- Shell round the motor of a humanoid robot's hip or knee drive. It holds the stator and gives its heat to the room air, up to 35 °C.
- Datum: the drive's axis and mounting face, z = 0, output towards +z.
- Stator: 122 mm diameter, z −21.5 to −37.5. Its windings are 116.4 mm across and stand out 6 mm at both ends.
- Gear flange: 139.96 mm diameter, z −10 to −15. It must be clamped between this part and the front cap, whose rim ends at z −8.5.
- Rear cover: joint face at z −39.5, with a spigot of 122 mm, 1.5 mm long.
- Twelve M5 screws on a 132 mm circle pass from cover to cap.
- Torque: 210 N m peak at the output, 9 N m at the stator.
- A neighbouring bracket leaves a round room of 152 mm.
- 400 a year.

Every working surface is round about one axis, so the housing is turned from 7075 bar and then drilled. The 122.05 mm bore leaves a thin glue line round the stator. A shoulder of 118.4 mm bore sets the stator's depth and clears the windings by 1 mm.

In front, a 140 mm recess takes the gear flange. Its rim stops 0.3 mm short of the cap, so the screws clamp the flange and not the rim.

Heat leaves through the outside. Eight grooves, 2 mm wide and 2.5 mm deep, raise the 150 mm drum's side surface from about 145 to 327 cm².

Between the screws, 24 blind holes of 8.5 mm, drilled 22.5 mm deep from behind, save about 86 g. They leave 1.4 mm of wall to the stator bore and 3.1 mm lands between neighbours, which narrows the heat's path to the grooves. Only 2 mm remains between their ends and the gear flange's seat, so they are finished with a flat-bottomed drill: the point of a common 118° drill is 2.6 mm long and would break through.

The model, in CadQuery:

```python
"""Hip drive housing."""

import math
import cadquery as cq

BOND = 0.05  # glue line, on the diameter
LEAD = 0.5  # lead-in chamfer
NIP = 0.1  # a crossed roller ring stands so far proud of its seat: it is clamped before the faces beside it meet
CLEAR = {2: 2.4, 2.5: 2.9, 3: 3.4, 4: 4.5, 5: 5.5, 6: 6.6, 8: 9}
EDGE = 0.3

# hip pitch and knee
od, fin, fin_pitch = 150, 2.5, 3.5
m, count, pcd = 5, 12, 132
front, roller, flange = 3, (60, 90, 13), 5
void_d, void_pcd, void_count = 8.5, 133.4, 2
motor_od, motor_stack, motor_ends, motor_rim = 122, 16, 6, 2.8

back = front - roller[2]  # behind the crossed roller bearing
stack_top = back - flange - 0.5 - motor_ends
stack_end = stack_top - motor_stack
rear = stack_end - 2  # the housing ends here
flange_d = pcd + CLEAR[m] + 2.5


def polar(r, angle):
    return r * math.cos(math.radians(angle)), r * math.sin(math.radians(angle))


def fins(top, bottom):
    """The corners of the cooling grooves between two levels, from the top down."""
    r, corners = od / 2, []
    for k in range(int((top - bottom - 1) / fin_pitch)):
        z = top - 1.5 - k * fin_pitch
        corners += [(r, z), (r - fin, z), (r - fin, z - 2), (r, z - 2)]
    return corners


voids = [polar(void_pcd / 2, 360 / count * (k + j / (void_count + 1))) for k in range(count) for j in range(1, void_count + 1)]  # lightening, between the screws

r, top, floor = od / 2, back + 1.5 - 3 * NIP, back - flange  # the rim stands off the cap, so that the reducer's flange is clamped
bore, neck = (motor_od + BOND) / 2, motor_od / 2 - motor_rim + 1

profile = [
    (flange_d / 2, top - EDGE), (flange_d / 2 + EDGE, top),
    (r - EDGE, top), (r, top - EDGE),
    *fins(top, rear),
    (r, rear + EDGE), (r - EDGE, rear),
    (bore + LEAD, rear), (bore, rear + LEAD),
    (bore, stack_top), (neck, stack_top),
    (neck, floor - EDGE), (neck + EDGE, floor),
    (flange_d / 2, floor),
]
housing = cq.Workplane("XZ").polyline(profile).close().revolve(360, (0, 0, 0), (0, 1, 0))

base = cq.Workplane("XY", origin=(0, 0, rear))
screw_holes = base.polarArray(pcd / 2, 0, 360, count).circle(CLEAR[m] / 2).extrude(top - rear)
void_holes = base.pushPoints(voids).circle(void_d / 2).extrude(floor - 2 - rear)

result = housing.cut(screw_holes).cut(void_holes)
```
